Wanted: the piece that carries a coil round the end of one stator tooth. The same piece must serve both ends of the stack; 120,000 a year.

Datum: the stack's end face, the shaft axis and the tooth's middle.

- The tooth is 10 wide, from radius 39.2 to 53, and lined with 0.2 mm film. Teeth are 30° apart.
- The coil has 86 turns of 0.71 mm wire, wound by a needle that needs a 2.3 mm lane midway between teeth.
- At the rear, the coil's two ends go to 1 mm pins, 10 long and knurled at the foot, at radius 54.4 and 5° to each side.
- A 1.6 mm circuit board fits over these pins. It must rest clear of the coil.
- The housing wall is at radius 57.6.
- The winding reaches 130 °C and must not feed a flame.

The coil's shape sets the heights. Up to the needle's lane it can build 3.4 mm at its inner end and 6.4 mm at its outer end. On a 2.5 mm cap over the tooth it therefore stands 5.9 and 8.9 mm above the stack. I make the inner flange 7 mm high and the outer one 10 mm, so that the board rests on the outer flange, 1.1 mm clear of the wire.

The program measures the needle's lane square to each tooth. With teeth 30° apart, 2.3 mm would leave only 2.3 × cos 15° = 2.22 mm between two inner flanges, 0.08 mm too little. `NEEDLE_LANE` is therefore 2.4, which leaves 2.32 mm. The slot film lines the same lane, so I ask its designer to end it 9.30 mm from each tooth's middle: at 9.35 mm its edges would narrow the lane to 2.22 mm again.

Injection moulding in flame-retardant PBT with 30% glass suits this number and keeps its shape at 130 °C. Walls are 1 mm, with 0.5° of draft. Legs reach 5 mm into the slots with 0.05 mm of play to the film, so the stack's exact length doesn't matter. The cap's edges are rounded by 2 mm for the wire.

Two posts behind the outer flange hold the pins in 0.99 mm holes, 4 mm deep. Slots 1.2 mm wide let the coil's ends out to them. At the front the holes stay empty, which saves a second mould.

The model, in FreeCAD:

```python
"""Bobbin half. Half a bobbin: z = 0 lies on the end of the stack, and the legs reach into the slot liners."""

import FreeCAD as App
import Part
from FreeCAD import Vector
from math import cos, radians, sin, tan

FRAME_DRAFT = 0.5
DRAFT = 1
TEETH = 12
TOOTH_W = 10
TOOTH_ROOT = 53
TOOTH_NECK = 39.2
LINER_T = 0.2
BOBBIN_WALL = 1
BOBBIN_PLAY = 0.05
BOBBIN_LEG = 5
BOBBIN_CAP = 2.5
BOBBIN_HIGH = 10
BOBBIN_BACK = 55.8
POST = (3.2, 7)  # carries a terminal pin: width, height
WIRE_SLOT = 1.2
TERMINAL = (1, 10, 4)  # pin: diameter, length, depth in its post, where its knurl grips
TERMINAL_R = 54.4
TERMINAL_ANGLE = 5
INSULATION = LINER_T + BOBBIN_PLAY + BOBBIN_WALL
COIL_IN = TOOTH_NECK + INSULATION
COIL_OUT = TOOTH_ROOT - INSULATION
COIL_CORE = TOOTH_W / 2 + INSULATION
NEEDLE_LANE = 2.4  # for the winding needle; measured square to a tooth's middle, so 2.32 stays free between two flanges
BOBBIN_GAP = 0.8


def polar(r, angle):
    return r * cos(radians(angle)), r * sin(radians(angle))


def slope(length, angle=DRAFT):
    return length * tan(radians(angle))


def rectangle(x1, x2, y, width):
    """Corners of a rectangle from x1 to x2, centred on y."""
    return [(x1, y - width / 2), (x2, y - width / 2), (x2, y + width / 2), (x1, y + width / 2)]


def tapered(points, z, height, draft=FRAME_DRAFT):
    """A drafted prism on a counterclockwise outline with square corners."""
    start = [Vector(x, y, z) for x, y in points]
    inset = slope(abs(height), draft)
    end = []
    for i, p in enumerate(start):
        before = (p - start[i - 1]).normalize()
        after = (start[(i + 1) % len(start)] - p).normalize()
        inward = Vector(0, 0, 1).cross(before + after)
        end.append(p + inward * inset + Vector(0, 0, height))
    wires = [Part.makePolygon(corners + corners[:1]) for corners in (start, end)]
    return Part.makeLoft(wires, True, True)


TERMINALS = [polar(TERMINAL_R, side * TERMINAL_ANGLE) for side in (1, -1)]


def coil_edge(r, gap=NEEDLE_LANE):
    """Half width of a tooth's winding room at the radius r."""
    return slope(r, 180 / TEETH) - gap / 2


inner, outer, tooth = COIL_IN - BOBBIN_WALL, COIL_OUT + BOBBIN_WALL, COIL_CORE - BOBBIN_WALL
back = coil_edge(COIL_OUT, BOBBIN_GAP)
leg = [(inner, tooth), (outer, tooth), (outer, back), (COIL_OUT, back),
       (COIL_OUT, COIL_CORE), (COIL_IN, COIL_CORE), (COIL_IN, coil_edge(inner)), (inner, coil_edge(inner))]
leg_solid = tapered(leg, 0, -BOBBIN_LEG)
solids = [leg_solid, leg_solid.mirror(Vector(0, 0, 0), Vector(0, 1, 0))]

cap_top = COIL_CORE - BOBBIN_CAP / tan(radians(88))
cap_points = [Vector(inner + 0.3, y, z) for y, z in (
    (-COIL_CORE, 0), (COIL_CORE, 0), (cap_top, BOBBIN_CAP), (-cap_top, BOBBIN_CAP), (-COIL_CORE, 0))]
cap = Part.Face(Part.makePolygon(cap_points)).extrude(Vector(outer - inner - 0.6, 0, 0))
cap_edges = [e for e in cap.Edges if e.BoundBox.XLength > 1 and e.CenterOfMass.z > BOBBIN_CAP - 0.01]
solids.append(cap.makeFillet(2, cap_edges))

for start, end, width, high in ((inner, COIL_IN, coil_edge(inner), POST[1]), (COIL_OUT, outer, back, BOBBIN_HIGH)):
    solids.append(tapered(rectangle(start, end, 0, 2 * width), 0, high))
for _, y in TERMINALS:
    solids.append(tapered(rectangle(outer - 0.5, BOBBIN_BACK, y, POST[0]), 0, POST[1]))
part = solids[0].multiFuse(solids[1:]).removeSplitter()

for x, y in TERMINALS:
    # the coil's ends pass through the flange to their pins
    slot = rectangle(COIL_OUT - 2 * BOBBIN_WALL, COIL_OUT + 2 * BOBBIN_WALL, y, WIRE_SLOT)
    part = part.cut(tapered(slot, POST[1], BOBBIN_HIGH - POST[1], -3))
    part = part.cut(Part.makeCylinder((TERMINAL[0] - 0.01) / 2, TERMINAL[2], Vector(x, y, POST[1] - TERMINAL[2])))

result = part.removeSplitter()
Part.show(result)
```
